Between a drone's lower shell and its removable canopy sits a ring-like cover that shields the electronics deck from rain and carries the antenna. Datum is the deck's centre on its upper face, x across, y to the tail. M3 threaded posts end under the deck at (±76, ±26) and (0, ±122). The lower shell meets it at z -18, with a tongue 4 mm high standing 2.4 mm inside the outer face. Six arm roots leave there at radius 155, 60° apart from +x, rising 8.5°, each with a 39.8 mm O-ring 6 mm inward. The canopy's underside lies at z 18 on a 3 mm foam gasket, with M3 screws at (±84, ±42). The deck's electronics, within x ±25 and y ±112, rise to z 44 and are serviced from above. The antenna's foot sits at z 15 about (144, 21), with M3 screws at (138, 1) and (146, 50) and a plug needing 10 mm. An M8 push button goes in the tail. Yearly need: 100.

The electronics stand higher than the shell, so its top is a rim round a 152 x 244 mm opening with cut corners. At 100 a year I sinter it in PA12 and paint it, with 2 mm walls.

The rim lies 16 mm above the deck. That leaves 2 mm under the canopy, so the 3 mm gasket is squeezed by a third. Four 9 mm bosses rise through the gasket to the canopy's underside. They stop the squeeze there and hold the threaded inserts.

Six 10 mm posts stand on the deck, with the screw heads sunk onto 3 mm floors. The arm roots get the upper halves of 38.6 mm seats, which press the O-rings by 0.6 mm. Each seat is square to its rising arm, but the housing's end wall is upright. A seat 6 mm long would hold the O-ring, but over the arm it would leave a slot of about 2 mm to the wall, outward of the O-ring, and let the rain in. So the seats are 9 mm long, and over the arm they run about 1 mm into the wall.

One antenna screw lands in a 9 mm boss. The other falls beside the arm's housing, so an 8 mm thick ear carries it. A 10 mm hole passes the antenna's plug, and an 8.3 mm hole in the tail takes the button.

The part in build123d (millimetres):

```python
"""Upper shell. Heights are from the ground: the deck's upper face lies at z 616."""

import functools
from build123d import *

ARM_COUNT = 6
DIHEDRAL = 8.5
ROOT_R, ROOT_Z = 155, 598  # where an arm's axis leaves the body
CLEAR = {2: 2.4, 2.5: 2.9, 3: 3.4}
INSERT_D = 4
PLATE_T, PLATE_GAP, BOTTOM_Z = 2.5, 44, 567
FLOOR_Z = BOTTOM_Z + PLATE_T
TOP_Z = FLOOR_Z + PLATE_GAP
DECK_Z = TOP_Z + PLATE_T
POSTS = [(x, y) for x in (76, -76) for y in (26, -26)] + [(0, 122), (0, -122)]
POST_D, POST_FLOOR = 10, 3
WALL, SEAM_Z, RIM_Z, BELLY_Z, CANOPY_Z = 2, 598, 632, 552, 634
PLAN = [(22, 155), (38, 128), (94, 96)]
HULL = [(BELLY_Z, [(14, 126), (28, 116), (82, 84)]), (565, [(19, 145), (38, 128), (94, 96)]), (584, PLAN), (RIM_Z, PLAN)]
CORNER_NACELLE = [(110, 28, 568, 628, 10, 10), (152, 28, 568, 628, 10, 10), (ROOT_R, 25, 571, 625, 9, 9)]
SIDE_TOP = 631
SIDE_NACELLE = [(84, 30, 561, SIDE_TOP, 5, 13), (100, 30, 561, SIDE_TOP, 5, 13), (130, 30, 561, SIDE_TOP, 5, 4), (141, 29, 568, SIDE_TOP, 10, 3), (152, 29, 568, SIDE_TOP, 10, 3), (ROOT_R, 26, 571, 628, 9, 3)]
NACELLE_BEADS, BEAD_H = {"side": (96, 99), "corner": (146, 152)}, 1  # a raised band round each nacelle, from radius to radius
NACELLE_STUDS, STUD_D, STUD_H = [(140, y) for y in (-7, 0, 7)], 3.5, 1
HATCH = [(22, 122), (76, 88)]
SEAL_BORE = 38.6
CANOPY_SCREWS = [(x, y) for x in (84, -84) for y in (42, -42)]
CANOPY_BOSS_D = 9
SWITCH_Z = 622
SWITCH_D = 8
HEAD_ROOM = 6.4
MAST_AT = (144, 21)
MAST_D = 12
MAST_WALL = 1
LEAD_WAY = MAST_D - 2 * MAST_WALL
FOOT_SCREWS = [(-6, -20), (2, 29)]
MAST_EAR, MAST_EAR_T = ((-4, 8), (4, 35)), 8


def whole(quarter):
    """The outline that a quarter gives when it is mirrored about both axes."""
    side = quarter + [(x, -y) for x, y in reversed(quarter)]
    return (side + [(-x, y) for x, y in reversed(side)])[::-1]


def inset(points, by):
    """An anticlockwise outline with every side moved inward."""
    out = []
    for a, b, c in zip(points[-1:] + points[:-1], points, points[1:] + points[:1]):
        m, n = (Vector(p[1] - q[1], q[0] - p[0]).normalized() for p, q in ((a, b), (b, c)))
        shift = (m + n) * (by / (1 + m.dot(n)))
        out.append((b[0] + shift.X, b[1] + shift.Y))
    return out


def outline(points, plane=Plane.XY, corner=0):
    with BuildSketch(plane) as sketch:
        Polygon(*points, align=None)
        if corner:
            fillet(sketch.vertices(), corner)
    return sketch.sketch


def level(z):
    return Plane.XY.offset(z)


def rounds(plane, points, d, length, mode=Mode.SUBTRACT):
    """Holes, or with Mode.ADD bosses, from a plane along its normal."""
    with BuildSketch(plane) as sketch:
        with Locations(*points):
            Circle(d / 2)
    extrude(sketch.sketch, length, mode=mode)


def block(x, y, z, corner=0, mode=Mode.ADD):
    """A box between two values on each axis, its upright edges rounded."""
    extrude(outline([(x[0], y[0]), (x[1], y[0]), (x[1], y[1]), (x[0], y[1])], level(z[0]), corner), z[1] - z[0], mode=mode)


ORIGIN = [(0, 0)]
ARM_FRAME = Pos(ROOT_R, 0, ROOT_Z) * Rot(0, -DIHEDRAL, 0)


def nacelle_row(r, half, z0, z1, low, high, wall):
    half, z0, z1, low, high = half - wall, z0 + wall, z1 - wall, low - 0.6 * wall, high - 0.6 * wall
    side = [(half - low, z0), (half, z0 + low), (half, z1 - high), (half - high, z1)]
    return outline(side + [(-y, z) for y, z in reversed(side)], Plane.YZ.offset(r))


@functools.cache
def hull(wall=0):
    """The body's skin, or with a wall the room inside it."""
    with BuildPart() as skin:
        lift = {BELLY_Z: wall, RIM_Z: -wall, HULL[1][0]: wall / 2}
        loft([outline(inset(whole(plan), wall), level(z + lift.get(z, 0))) for z, plan in HULL], ruled=True)
        for k in range(ARM_COUNT):
            rows = CORNER_NACELLE if k % 3 else SIDE_NACELLE
            if wall:
                rows = rows[:-2] + [(rows[-2][0] - wall, *rows[-2][1:])]
            loft([nacelle_row(*row, wall).rotate(Axis.Z, 360 * k / ARM_COUNT) for row in rows], ruled=True)
    return skin.part


@functools.cache
def hollow_hull():
    with BuildPart() as shell:
        add(hull())
        for k in range(ARM_COUNT):
            turn, (start, end) = 360 * k / ARM_COUNT, NACELLE_BEADS["corner" if k % 3 else "side"]
            _, *section = (CORNER_NACELLE if k % 3 else SIDE_NACELLE)[0]
            extrude(nacelle_row(start, *section, -BEAD_H).rotate(Axis.Z, turn), end - start)
            if k % 3:
                rounds(level(CORNER_NACELLE[0][3]).rotated((0, 0, turn)), NACELLE_STUDS, STUD_D, STUD_H, Mode.ADD)
        add(hull(WALL), mode=Mode.SUBTRACT)
        for k in range(ARM_COUNT):  # a seat for each arm's O-ring
            across = Plane(Rot(0, 0, 360 * k / ARM_COUNT) * ARM_FRAME * Rot(0, 90, 0))
            rounds(across.offset(-10), ORIGIN, SEAL_BORE + 2 * WALL, 9, Mode.ADD)  # over the rising arm it still reaches into the upright end wall
            rounds(across.offset(-11), ORIGIN, SEAL_BORE, 20)
    return shell.part


foot_screws = [(MAST_AT[0] + x, MAST_AT[1] + y) for x, y in FOOT_SCREWS]
with BuildPart() as shell:
    add(hollow_hull())
    split(bisect_by=level(SEAM_Z), keep=Keep.TOP)
    extrude(outline(whole(HATCH), level(RIM_Z), 8), -2 * WALL, mode=Mode.SUBTRACT)
    rounds(level(DECK_Z), POSTS, POST_D, RIM_Z - DECK_Z, Mode.ADD)
    rounds(level(DECK_Z), POSTS, CLEAR[3], POST_FLOOR)
    rounds(level(DECK_Z + POST_FLOOR), POSTS, HEAD_ROOM, RIM_Z - DECK_Z)
    rounds(level(CANOPY_Z), CANOPY_SCREWS, CANOPY_BOSS_D, -9, Mode.ADD)
    rounds(level(CANOPY_Z), CANOPY_SCREWS, INSERT_D, -7)
    block(*([at + v for v in span] for at, span in zip(MAST_AT, MAST_EAR)), (SIDE_TOP - MAST_EAR_T, SIDE_TOP), 2)
    rounds(level(SIDE_TOP - 1), foot_screws[:1], 9, -7, Mode.ADD)
    rounds(level(SIDE_TOP), foot_screws, INSERT_D, -6.5)
    rounds(level(SIDE_TOP), [MAST_AT], LEAD_WAY, -MAST_EAR_T)
    rounds(Plane.XZ.offset(-PLAN[0][1]), [(0, SWITCH_Z)], SWITCH_D + 0.3, 2 * WALL)

result = shell.part
```
